A gripping head must roll a 150 kg part through half a turn. This shaft carries the head in front and is driven from behind, with the grip's push rod running through it. Distances are measured back from the head's rear face.

- Head: 158 mm plate with six M8 screws at radius 62, and a 35.95 mm spigot 4 mm long
- Housing front at 25 mm; seal for a 50 mm shaft, 25 to 33 mm
- Two taper roller bearings, 40 × 68 × 19 mm, outer faces of their inner rings at 33 and 175 mm; M40 × 1.5 nut behind
- Toothed pulley, bore 30, from 188 to 236 mm, with an 8 × 7 × 36 mm key
- Grip cylinder screwed on behind it, M30 × 1.5, its thread 22 mm deep
- Push rod M12; the front 50 mm must pass a 20 mm wedge tail and an M12 nut
- Part's centre up to 55 mm in front of the face; torque up to 69 N m
- 60 a year

Everything but the head slides on from the rear, so the diameters only grow toward the front: 30 for cylinder and pulley, 40 for the bearings, 50 for the seal, then a 146 mm flange, 12 mm thick, tapped for the head's screws. It is one piece turned from hardened and tempered 42CrMo4, held by the flange's rim, with all outside seats in one chucking so that they run true to each other. It is then turned round and clocked true on the bearing seats for the front face and the head's pilot.

The part bends the shaft at the front bearing with 1.47 kN × 88 mm = 130 N m. On 40 mm with a 22 mm bore that is 23 MPa, so the bearings set the size, not strength. The key carries 69 N m / 15 mm = 4.6 kN on a seat 4 mm deep, about 41 MPa.

The 14 mm bore clears the M12 rod by 1 mm all round. It opens to 22 mm for the wedge's tail and nut, and to a 36 mm pilot, 5 mm deep, for the spigot. Grooves behind both threads let the tool run out.

The part in CadQuery (millimetres):

```python
"""Roll spindle. z runs forward along its axis, and the head's rear face is at z = 135."""

import math
import cadquery as cq

LEAD_IN = 0.8
RUNNING = 0.05  # taken off a shaft that slides or turns in its bore
PRESS = 0.03  # interference of a bearing ring, bush or key in its seat
SLIDING = 0.02  # taken off the seat of a taper bearing's cone, g6, so that the nut can slide it to set the bearings; the part's weight stays downward while the cones turn, but half a turn creeps them only about 0.03 mm, and back
RELIEF_W, RELIEF_DEPTH = 4, 1.5  # groove behind a turned thread
WRIST_BEARING, WRIST_SEAL, WRIST_NUT = (40, 68, 19), (50, 68, 8), (40, 58, 11)  # ISO 355 32008, also on the roll axis
PILOT_L = 4
ROLL_BACK = -40
ROLL_FRONT = 110
FACE_T = 30
FACE_X = 165
FACE_SCREW_R = 62
FACE_SCREWS = 6
ROLL_FLANGE_D, ROLL_FLANGE_T, ROLL_PILOT, DRAW_WAY, WEDGE_WAY = 146, 12, 36, 14, (22, 50)
PULLEY_W = 48
PULLEY_BORE = 30
PULLEY_X = -101
KEY = (8, 7, 36)
SPINDLE_TAIL, KEY_SEAT = -121, 4


def flank(start, rows):
    """Points along a turned flank. rows list (diameter, z where it ends) from start upward."""
    ends = [start, *(z for _, z in rows)]
    return [(d / 2, z) for k, (d, _) in enumerate(rows) for z in ends[k:k + 2]]


def threaded_end(d, seat):
    """Rows of a thread up to a bearing seat of the same diameter, with its relief."""
    return [(d, seat - RELIEF_W), (d - 2 * RELIEF_DEPTH, seat)]


ROLL_CONES = (ROLL_BACK, ROLL_FRONT - WRIST_SEAL[2])
KEY_X = PULLEY_X + PULLEY_W / 2

back, pulley_seat = FACE_X - FACE_T, PULLEY_X + PULLEY_W
outside = [
    *threaded_end(PULLEY_BORE, PULLEY_X + 1),
    (PULLEY_BORE - RUNNING / 2, pulley_seat),
    *threaded_end(WRIST_NUT[0], ROLL_BACK + 1),
    (WRIST_BEARING[0] - SLIDING, ROLL_CONES[1]),
    (WRIST_SEAL[0], back - ROLL_FLANGE_T),
    (ROLL_FLANGE_D, back),
]
inside = [(DRAW_WAY, back - WEDGE_WAY[1]), (WEDGE_WAY[0], back - PILOT_L - 1), (ROLL_PILOT, back)]

# Corners that stand out get a lead-in, except beside a groove.
proud = [
    (PULLEY_BORE / 2, SPINDLE_TAIL),
    (WRIST_NUT[0] / 2, pulley_seat),
    (WRIST_SEAL[0] / 2, ROLL_CONES[1]),
    (ROLL_FLANGE_D / 2, back - ROLL_FLANGE_T),
    (ROLL_FLANGE_D / 2, back),
    (ROLL_PILOT / 2, back),
    (WEDGE_WAY[0] / 2, back - PILOT_L - 1),
    (DRAW_WAY / 2, back - WEDGE_WAY[1]),
    (DRAW_WAY / 2, SPINDLE_TAIL),
]

spindle = (
    cq.Workplane("XZ")
    .polyline(flank(SPINDLE_TAIL, outside) + flank(SPINDLE_TAIL, inside)[::-1])
    .close()
    .revolve(360, (0, 0, 0), (0, 1, 0))
    .edges("%CIRCLE")
    .filter(lambda e: any(math.dist((e.radius(), e.Center().z), p) < 0.001 for p in proud))
    .chamfer(LEAD_IN)
)

screw_holes = (
    cq.Workplane("XY", origin=(0, 0, back))
    .polarArray(FACE_SCREW_R, 0, 360, FACE_SCREWS)
    .circle(8 / 2)
    .extrude(-ROLL_FLANGE_T)
)

keyway = (
    cq.Workplane(cq.Plane((0, PULLEY_BORE / 2 - KEY_SEAT, KEY_X), (0, 0, 1), (0, 1, 0)))
    .slot2D(KEY[2], KEY[0] - PRESS)
    .extrude(KEY[1])
)

result = spindle.cut(screw_holes).cut(keyway)
```
